- Ties the left end of a tug's bumper to the frame; the vehicle has such a bumper at both ends. 240 a year.
- Datum: x outward from the centreline, y forward from the vehicle's middle, z from the floor.
- Frame: a steel plate with its outer face at x = 197.6 and M5 threads at y = 629 and 667, z = 43 and 65.
- Bumper: a 3 mm steel strip from z = 24 to 65, whose end meets x = 198 at y = 715 to 718. A rubber contact edge lies in front of it, out to y = 741 at this side, and its end needs cover.
- A scanner at y = 735 looks ahead and straight to both sides, between z = 65 and 88.
- Above is the nose, from z = 88; behind, a side panel ends at y = 599.
- Load: the tug pushing an obstacle, 1 kN backward at mid-bumper.
- Nothing beyond x = 210; carts stand close.

The plate must be high enough for four screws near the frame and low enough in front for the scanner to see over it. So it has two heights: 84 mm above the floor at the back, then a ramp between y = 672 and 698 down to 65 mm. The scanner's sideways view, at y = 735, stays open.

It runs on to y = 741 and so covers the end of the rubber edge. The bumper strip is welded to its inner face.

Half of the 1 kN comes to this end, so each of the four M5 screws takes about 125 N in shear. The push is only 10 mm below the middle of the screw group, so it hardly turns the plate.

The part is laser-cut from 5 mm S235. The sunk heads need 2.9 mm of depth, which leaves 2.1 mm under them, and keep the outside flush at x = 203.

The part in build123d (millimetres):

```python
"""Left bumper plate.

Here x runs backward (the brief's y with a minus), y is the height above the floor, and z runs outward from the inner face, which lies at the brief's x = 198.
"""

from build123d import *

CLEAR = {3: 3.4, 4: 4.5, 5: 5.5, 6: 6.6, 8: 9, 10: 11}
SUNK_HEAD = 2.24  # head diameter of an ISO 10642 screw, in thread diameters
BUMPER_Z = (24, 65)
BUMPER_CORNER_Y = -741
END_PLATE_T = 5
END_PLATE_Y = (-606, -672, -698)  # heel, shoulder, foot of its ramp
END_PLATE_TOP = 84
BUMPER_SCREW_AT, BUMPER_SCREW_GRID = (-648, 54), (38, 22)
HIGH = (Align.CENTER, Align.CENTER, Align.MAX)
SIDES = (1, -1)


def grid(dx, dy, at=(0, 0)):
    return [(at[0] + i * dx / 2, at[1] + j * dy / 2) for i in SIDES for j in SIDES]


def outline(points, r=0):
    """A polygon with rounded corners."""
    with BuildSketch() as shape:
        Polygon(*points, align=None)
        if r:
            fillet(shape.vertices(), r)
    return shape.sketch


def countersinks(plane, points, d, depth):
    """Holes for ISO 10642 screws."""
    with Locations(*[plane.location * Location(p) for p in points]):
        Cylinder(CLEAR[d] / 2, depth, align=HIGH, mode=Mode.SUBTRACT)
        Cone(CLEAR[d] / 2, SUNK_HEAD * d / 2, (SUNK_HEAD * d - CLEAR[d]) / 2, align=HIGH, mode=Mode.SUBTRACT)


(heel, shoulder, foot), (low, top) = END_PLATE_Y, BUMPER_Z
with BuildPart() as plate:
    extrude(outline([(BUMPER_CORNER_Y, low), (heel, low), (heel, END_PLATE_TOP), (shoulder, END_PLATE_TOP), (foot, top), (BUMPER_CORNER_Y, top)], 2), amount=END_PLATE_T)
    countersinks(Plane.XY.offset(END_PLATE_T), grid(*BUMPER_SCREW_GRID, BUMPER_SCREW_AT), 5, END_PLATE_T)

result = plate.part
```
